- Lifting grip for a roof trolley of 36 kg, which two people lift over a parapet, one on each side.
- It crosses the top of the trolley's main beam, an aluminium tube 60 mm wide, above the trolley's centre of mass.
- A 3 mm safety wire runs lengthwise beside the beam and crosses over the grip on one side, about 52 mm from the beam's middle; its underside is 38.5 mm above the level of the beam's top and must stay clear.
- Each person needs room for two gloved hands.
- Allow for a jerk of twice the weight.
- A plastic plug closes each end and covers its sawn edge; it is pressed in after anodising.
- Outdoors, all year. 50 a year.

A straight round tube across the beam gives both people the same grip, and 30 mm suits a gloved hand. It also fits under the wire with 8.5 mm to spare.

At 600 mm long, 270 mm stands free on each side of the beam, enough for two hands. On the wire's side they grip outside the wire, where 246 mm is left; two gloved hands take about 210 mm. With the pull centred 250 mm from the middle, each person's 177 N acts 220 mm from the beam's edge: 39 N m. A 2 mm wall has a section modulus of 1,155 mm3, so that is 34 MPa, and 67 MPa with a jerk. I keep it that low because welding softens 6061-T6 just where the bending is greatest.

The tube is sawn square from drawn stock and welded on, with no holes to weaken it, and anodised together with the trolley.

The model, in CadQuery:

```python
"""Carry bar. It lies across the beam; here z runs along it, from one end."""

import cadquery as cq

CARRY_D = 30
CARRY_WALL = 2
CARRY_L = 600

outside = CARRY_D
bore = CARRY_D - 2 * CARRY_WALL
length = CARRY_L

result = cq.Workplane("XY").circle(outside / 2).circle(bore / 2).extrude(length)
```
